When a shunter drives up to a wagon, the wagon's draw hook, 60 mm thick, may meet the coupler's mouth too low. The mouth's underside has to lead it in, toward a cross pin 271 mm from the mounting joint on the bar's axis. Side plates stand 76 mm apart, and their lower edge falls from 94 mm below the axis at 95 mm out to 193 mm below at 271 mm. The mounting flange's face is at 15 mm. A 12 mm rib on the centre line backs the floor: its top is 38 mm below the axis, its front edge 122 mm out. The coupler rides on springs and gives way downward, which takes up to 400 N. It sees rain and scraping steel; 40 a year.

The hook can't move, so the ramp has to press the coupler down under it. The outer part of the floor slopes at about 30°, from 102 mm to 183 mm below the axis, which catches a low hook and needs only a gentle push from the machine.

Behind the ramp the sheet turns upright and then runs level back to the flange, 35 mm below the axis at its middle, where it lies on the rib. One strip of 6 mm S235, 76 mm wide, makes all three faces with two folds of 8 mm inside radius. Separate plates would put welds across the path of the hook.

Welded to both side plates, the ramp spans only 76 mm. To press the coupler down with 400 N, the hook bears square on the 30° slope with 400 / (cos 30° - 0.3 sin 30°) = 560 N, at a friction of 0.3. In the middle that bends it by 10.6 Nm, or 35 MPa over a 50 mm width; S235 yields at 235 MPa. The thickness is there for scraping and knocks, and the yellow paint will wear off the ramp first.

The model, in FreeCAD:

```python
"""Hook floor."""

import math
import FreeCAD as App
import Part
from FreeCAD import Vector

FLANGE_T = 15
JAW = 38
HOOK_SKIN, HOOK_BEND = 6, 8
HOOK_FLOOR = [(FLANGE_T, -35), (125, -35), (125, -102), (268, -183)]


def bent_section(middle, t, radius):
    """The section of a sheet bent along the corners of its middle line."""
    points = [Vector(x, 0, z) for x, z in middle]
    ways = [(b - a).normalize() for a, b in zip(points, points[1:])]
    r = radius + t / 2

    # points along the middle line, each with its direction: three per bend
    stations = [(points[0], ways[0])]
    for corner, u, v in zip(points[1:-1], ways, ways[1:]):
        half = u.getAngle(v) / 2
        setback = r * math.tan(half)
        inward = (v - u).normalize()
        stations += [
            (corner - u * setback, u),
            (corner + inward * (r / math.cos(half) - r), (u + v).normalize()),
            (corner + v * setback, v),
        ]
    stations.append((points[-1], ways[-1]))

    left = [p + Vector(-d.z, 0, d.x) * (t / 2) for p, d in stations]
    right = [p - Vector(-d.z, 0, d.x) * (t / 2) for p, d in stations]
    right.reverse()

    edges = []
    for side, following in ((left, right), (right, left)):
        for i in range(0, len(side) - 2, 3):
            edges.append(Part.LineSegment(side[i], side[i + 1]).toShape())
            edges.append(Part.Arc(side[i + 1], side[i + 2], side[i + 3]).toShape())
        edges.append(Part.LineSegment(side[-2], side[-1]).toShape())
        edges.append(Part.LineSegment(side[-1], following[0]).toShape())
    return Part.Face(Part.Wire(edges))


section = bent_section(HOOK_FLOOR, HOOK_SKIN, HOOK_BEND)
floor = section.translated(Vector(0, -JAW, 0)).extrude(Vector(0, 2 * JAW, 0))

result = floor
Part.show(result)
```
